- Takes air from a small blower on a print head and blows it onto fresh plastic just under the nozzle.
- Datum: the nozzle's tip; y toward the blower, z up.
- A flat metal shelf lies above, its underside at z = 26.5. It has two M2 threads at x = ±16, y = 24.
- The blower hangs under the shelf with its face at y = 30. Its outlet is 21 wide, from z = 17.5 to 25.5.
- The heater block may reach 300 °C. It ends at y = 11, is 20 wide, and spans z = 6.5 to 18.5. As little air as possible should strike it.
- Nothing may hang lower than z = 2, or it would catch the print.
- Mass counts, as the head is always accelerating.
- 1,000 a year.

Air enters high and must leave low, within 19 mm. I let the shelf be the lid, so the duct is an open box 24 wide with 1.5 walls, and a rounded floor turns the air forward.

That floor slopes at 14 degrees, aimed at the nozzle's tip, and runs out to a lip at y = 15. The lip's underside is 2.2 above the tip. The mouth ends at z = 8.5. Air leaving its top edge parallel to the floor reaches the block only about 0.2 above its underside, so nearly all of it goes beneath.

The lip is 5 from a very hot block, so I mould it in PA6-GF30, which stays stiff when warm. Whether it lasts there needs a test.

The mould opens at the top rim, and a slide forms the mouth. The inlet's edges lean 4 degrees, so that the two halves close on each other without scraping. Two ears take the M2 screws.

The part in build123d (millimetres):

```python
"""Fan duct."""

import math
from functools import cache
from build123d import *

SIDES = (-1, 1)
SHEET = 2
DRAFT = 1
SHELF_Z = 28.5
FAN_S = 40
FAN_T = 10
BLOWER_Y = 50
DUCT_Y = 18
DUCT_W = 24
DUCT_WALL = 1.5
DUCT_EARS = 32
DUCT_EAR = 7
DUCT_AIM, DUCT_LIP, DUCT_MOUTH, DUCT_TURN = 14, 15, 8.5, 6.5  # the floor's slope toward the nozzle's tip, its end, the mouth's top and the bend's radius
SHUT_OFF = 4  # the lean of the duct's inlet, where the halves of its mould shut on each other


def outline(*corners):
    """A face through corners (x, y) or (x, y, radius)."""
    points, ends = [Vector(*c[:2]) for c in corners], []
    for k, (c, p) in enumerate(zip(corners, points)):
        a, b = (points[k - 1] - p).normalized(), (points[(k + 1) % len(points)] - p).normalized()
        r, half = c[2] if len(c) > 2 else 0, math.radians(a.get_angle(b)) / 2
        ends.append((p + a * r / math.tan(half), p + (a + b).normalized() * (r / math.sin(half) - r), p + b * r / math.tan(half)) if r else (p, None, p))
    edges = [Edge.make_three_point_arc(*e) for e in ends if e[1] is not None]
    edges += [Edge.make_line(ends[k - 1][2], e[0]) for k, e in enumerate(ends) if (e[0] - ends[k - 1][2]).length > 1e-6]
    face = Face(Wire(edges))
    return face if face.normal_at().Z > 0 else -face


def symmetric(*half):
    """The corners of an outline that is symmetric about its second axis, from those on one side."""
    return [*half, *((-c[0], *c[1:]) for c in reversed(half))]


def holes(d, *places):
    """Round holes in the sketch at hand."""
    with Locations(*places):
        Circle(d / 2, mode=Mode.SUBTRACT)


DUCT_SCREWS = [(s * DUCT_EARS / 2, (DUCT_Y + BLOWER_Y - FAN_S / 2) / 2) for s in SIDES]
DUCT_TOP, DUCT_BACK, DUCT_RISE = SHELF_Z - SHEET, BLOWER_Y - FAN_S / 2, math.tan(math.radians(DUCT_AIM))
DUCT_LOW = DUCT_LIP * DUCT_RISE - DUCT_WALL
DUCT_SILL, DUCT_LEAN = DUCT_TOP - FAN_T, (DUCT_TOP - DUCT_LOW) * math.tan(math.radians(DRAFT))


def duct_shape(half, *side, draft=DRAFT):
    """What lies within a side view, between two drafted walls."""
    with BuildPart() as shape:
        with BuildSketch(Plane.XZ):
            add(outline(*symmetric((half - (DUCT_TOP - DUCT_LOW) * math.tan(math.radians(draft)), DUCT_LOW), (half, DUCT_TOP))))
        extrude(amount=BLOWER_Y, both=True)
        with BuildSketch(Plane.YZ):
            add(outline(*side))
        extrude(amount=DUCT_W, both=True, mode=Mode.INTERSECT)
    return shape.part


def duct_floor(y, below=0):
    return y, y * DUCT_RISE - below


def duct_way():
    """The air's way, with the inlet in the back wall."""
    inner, front, back = DUCT_W / 2 - DUCT_WALL, DUCT_Y + DUCT_WALL, DUCT_BACK - DUCT_WALL
    beyond = DUCT_BACK + FAN_T * math.tan(math.radians(SHUT_OFF))
    with BuildPart() as way:
        add(duct_shape(inner, (front, DUCT_TOP), duct_floor(front + DUCT_LEAN), (*duct_floor(back - DUCT_LEAN), DUCT_TURN), (back, DUCT_TOP)))
        add(duct_shape(inner - 0.2, (back - DUCT_WALL, DUCT_TOP), (back - DUCT_WALL, DUCT_SILL), (DUCT_BACK, DUCT_SILL), (beyond, DUCT_TOP), draft=SHUT_OFF))
    return way.part


@cache
def make_fan_duct():
    """From the nozzle's tip. The shelf is its lid; the blower feeds it from behind, and its floor turns the air onto a lip that points at the tip, under the heater block."""
    inner, inside = DUCT_W / 2 - DUCT_WALL, DUCT_Y + 2 * DUCT_WALL
    with BuildPart() as duct:
        add(duct_shape(DUCT_W / 2, (DUCT_Y, DUCT_TOP), duct_floor(DUCT_Y + DUCT_LEAN, DUCT_WALL), (*duct_floor(DUCT_BACK - DUCT_LEAN, DUCT_WALL), DUCT_TURN + DUCT_WALL), (DUCT_BACK, DUCT_TOP)))
        add(duct_shape(inner, duct_floor(DUCT_LIP), duct_floor(DUCT_LIP + 0.1, DUCT_WALL), duct_floor(inside, DUCT_WALL), duct_floor(inside)))  # lip
        with BuildSketch(Plane.XY.offset(DUCT_TOP)):  # ears
            with Locations((0, DUCT_SCREWS[0][1])):
                RectangleRounded(DUCT_EARS + DUCT_EAR, DUCT_EAR, 2)
            holes(2.4, *DUCT_SCREWS)
        extrude(amount=-SHEET)
        add(duct_way(), mode=Mode.SUBTRACT)
        add(duct_shape(inner, duct_floor(DUCT_LIP), duct_floor(inside), (inside, DUCT_MOUTH), (DUCT_LIP, DUCT_MOUTH)), mode=Mode.SUBTRACT)  # mouth
    return duct.part


result = make_fan_duct()
```
